When a robot vacuum's dust bin is carried to the waste bin, nothing may fall out through its air inlet. The inlet is 56 mm wide and 11 mm high, with its lower edge 2.9 mm above the bin's floor, in an almost upright wall that is flat for 65 mm either side of the inlet's middle and up to 40 mm above the floor. In use, air and dirt enter here and must push the closure open to about 70° with little loss from a fan of some 20 kPa; with the fan off, it must fall shut by itself. The bin is washed now and then. Volume: 500,000 a year.

A rubber sheet can be both closure and hinge, so this is a plain rectangle die-cut from EPDM, which stands washing. It is glued inside the bin along its top 4 mm. Incoming air lifts it, and dust inside presses it against the wall.

It measures 62 x 18.3 mm. That covers the inlet by 3 mm at each side and 1.8 mm below, and leaves 1.1 mm to the floor, so it does not drag. The corners are rounded to 2 mm.

Thickness decides the air loss. At 0.5 mm, with a modulus of 5 MPa, the flap's bending stiffness EI is 3.2 N mm². Bending the 14.3 mm free length by 70°, or 1.22 rad, takes a moment that adds up to 3.9 N mm² along it, and the air's moment falls from the hinge to nothing at the free edge. Air on the inlet's 616 mm², from 1.5 to 12.5 mm below the hinge, does that with about 220 Pa, negligible beside 20 kPa. At 1 mm the stiffness would be eight times as great, some 1,700 Pa, and the flap would open less at low fan settings.

The model, in build123d:

```python
"""Inlet flap. Glued along its top edge inside the bin: the air lifts it, and it keeps the dust in when the bin is carried.
x = 0 is the inlet's middle, y points up with the bin's floor at y = 26.1, and z = 0 lies on the wall."""

import math
from build123d import *

DRAFT = 0.6
FLAP = (-31, 31, 27.2, 45.5)
FLAP_T = 0.5


def rect(x0, x1, y0, y1, corner=0):
    with BuildSketch() as sketch:
        with Locations(((x0 + x1) / 2, (y0 + y1) / 2)):
            if corner:
                RectangleRounded(abs(x1 - x0), abs(y1 - y0), corner)
            else:
                Rectangle(abs(x1 - x0), abs(y1 - y0))
    return sketch.sketch


def prisms(sketch, start, end, angle=None, plane=Plane.XY):
    angle = (DRAFT if abs(end - start) > 3 else 0) if angle is None else angle
    way = plane.z_dir * math.copysign(1, end - start)
    solids = []
    for face in sketch.faces():
        solid = Solid.extrude(plane.offset(start) * Face(face.wrapped), way * abs(end - start))
        if angle:
            sides = [f for f in solid.faces() if abs(f.normal_at().dot(way)) < 1e-6]
            solid = solid.draft(sides, Plane(plane.offset(start).origin, z_dir=way), angle)
        solids.append(solid)
    return solids


def pad(sketch, start, end, angle=None, plane=Plane.XY):
    add(prisms(sketch, start, end, angle, plane))


with BuildPart() as flap:
    pad(rect(*FLAP, 2), 0, FLAP_T)

result = flap.part
```
